The hem of a robot's hanging plastic skirt must stay centred over a steel deck at front and back while it moves by about 1 mm, up or down and in or out, as the room warms and cools. A 5 mm pin stands 13 mm out of the deck, 203 mm from the robot's middle, and the inside of the skirt's 3 mm ABS wall is about 258 mm from the middle at deck level and leans inward as it rises. This part links wall and pin; it carries no weight in normal use but takes the push of a passing knee, and 300 are needed a year.

The part must guide the hem without holding it, so it is a shelf on the skirt with a slot round the pin. It is printed in ABS, which bonds well to the ABS wall and lets the back follow the skirt's curve exactly.

The shelf floats 2 mm over the deck, twice the expected movement. If someone leans on the skirt, it lands on the deck. The slot is 12 x 6 mm and points at the robot's middle: the 5 mm pin has 3.5 mm of travel each way in and out, but only 0.5 mm sideways. A 1.5 mm chamfer underneath helps the slot find the pin as the skirt is lowered.

The shelf is 8 mm thick, so the pin passes right through with 3 mm to spare. The bonded wall is about 4 mm thick, 60 mm wide and 53 mm high, which spreads a push over a large glue area. It prints standing on the shelf.

The part in CadQuery (millimetres):

```python
"""End lug, drawn in its place at the front: x and y run from the robot's middle, with the front at -y, and z from the floor, 185 mm under the deck's top."""

import math
import cadquery as cq

WALL = 3
BOND = 0.1  # glue line
SKIRT_ROWS = ((150, 268, 266, 266, 3.2, 2.5), (250, 260, 252, 252, 3, 2.5), (355, 248, 232, 232, 2.8, 2.5), (496, 225, 201, 201, 2.55, 2.5), (587, 203, 177, 177, 2.45, 2.45),
              (676, 174, 149, 149, 2.35, 2.35), (785, 134, 113, 113, 2.3, 2.3), (860, 110, 92, 92, 2.3, 2.3), (950, 83, 68, 68, 2.3, 2.3))
DECK_T = 3
UPPER_DECK_Z = 182
UPPER_DECK_TOP = UPPER_DECK_Z + DECK_T
HEM_LUG, HEM_LUG_TOP, HEM_PIN_Y = 60, 240, 203
HEM_FLOAT, HEM_SLOT = 2, (12, 6)  # the skirt hangs from its waist; its lugs float over the deck, and their slots point at the robot's middle
FAR = 700


def smooth(rows, count):
    """Rows at even steps, on curves that pass through the given ones without overshooting."""
    steps = [math.dist(a, b) for a, b in zip(rows, rows[1:])]
    rates = [[(v - u) / h for u, v in zip(a, b)] for a, b, h in zip(rows, rows[1:], steps)]
    slopes = [rates[0], *([2 * p * q / (p + q) if p * q > 0 else 0 for p, q in zip(a, b)] for a, b in zip(rates, rates[1:])), rates[-1]]
    out = []
    for i in range(count):
        s, k = i * sum(steps) / (count - 1), 0
        while k < len(steps) - 1 and s > steps[k]:
            s, k = s - steps[k], k + 1
        t, h = s / steps[k], steps[k]
        out.append([(1 + 2 * t) * (1 - t) ** 2 * a + t * (1 - t) ** 2 * h * p + t * t * (3 - 2 * t) * b + t * t * (t - 1) * h * q
                    for a, b, p, q in zip(rows[k], rows[k + 1], slopes[k], slopes[k + 1])])
    return out


def closed_curve(points):
    """A spline round a ring of points, as even at its start as anywhere else."""
    start = ((points[1] - points[-1]) * 8 - (points[2] - points[-2])) * (1 / 12)
    edge = cq.Edge.makeSpline([*points, points[0]], tangents=[start, start], parameters=list(range(len(points) + 1)), scale=False)
    return cq.Wire.assembleEdges([edge])


def skin(rings, inset):
    """A solid lofted through closed, level rings of points, each point set in by inset, square to the surface."""
    wires, n = [], len(rings[0])
    for k, ring in enumerate(rings):
        before, after = rings[max(k - 1, 0)], rings[min(k + 1, len(rings) - 1)]
        rounds = [ring[(i + 1) % n] - ring[i - 1] for i in range(n)]
        moves = [way.cross(b - a).normalized() * inset for way, a, b in zip(rounds, before, after)]
        if k in (0, len(rings) - 1):  # these rings stay flat
            mean = sum(m.z for m in moves) / n
            moves = [cq.Vector(m.x, m.y, mean) for m in moves]
        wires.append(closed_curve([p - m for p, m in zip(ring, moves)]))
    return cq.Solid.makeLoft(wires)


def ring_at(row, n=28):
    """Points round one row of an upright shell."""
    z, half_width, front, back, fullness = row[:5]
    points = []
    for i in range(n):
        c, s = math.cos(math.tau * (i + 0.5) / n), math.sin(math.tau * (i + 0.5) / n)
        exponent = fullness + (row[-1] - fullness) * c ** 4
        r = (abs(c) ** exponent + abs(s) ** exponent) ** (-1 / exponent)
        points.append(cq.Vector(half_width * r * c, (back if s > 0 else front) * r * s, z))
    return points[6:] + points[:6]


def skirt_body(inset=0, count=18):
    return cq.Workplane(obj=skin([ring_at(row) for row in smooth(SKIRT_ROWS, count)], inset))


def hem_lug():
    """Floats over the upper deck; a pin in its slot keeps the hem centred."""
    foot = UPPER_DECK_TOP + HEM_FLOAT
    room = (
        cq.Workplane("XY", origin=(0, HEM_SLOT[0] - HEM_PIN_Y - FAR, foot))
        .box(HEM_LUG, FAR, HEM_LUG_TOP - foot, centered=(True, False, False))
    )
    hollow = skirt_body(2 * WALL + 1).intersect(
        cq.Workplane("XY", origin=(0, 0, foot + 8))
        .box(2 * FAR, 2 * FAR, FAR - foot - 8, centered=(True, True, False))
    )
    slot = cq.Workplane("XY", origin=(0, -HEM_PIN_Y, foot)).slot2D(*HEM_SLOT, 90).extrude(9)
    slot_rim = cq.selectors.BoxSelector(
        (-HEM_SLOT[1] / 2 - 1, -HEM_PIN_Y - HEM_SLOT[0] / 2 - 1, foot - 1),
        (HEM_SLOT[1] / 2 + 1, -HEM_PIN_Y + HEM_SLOT[0] / 2 + 1, foot + 1),
    )
    return (
        skirt_body(WALL + BOND)
        .intersect(room)
        .cut(hollow)
        .cut(slot)
        .faces("<Z").edges(slot_rim).chamfer(1.5)
    )


result = hem_lug()
```
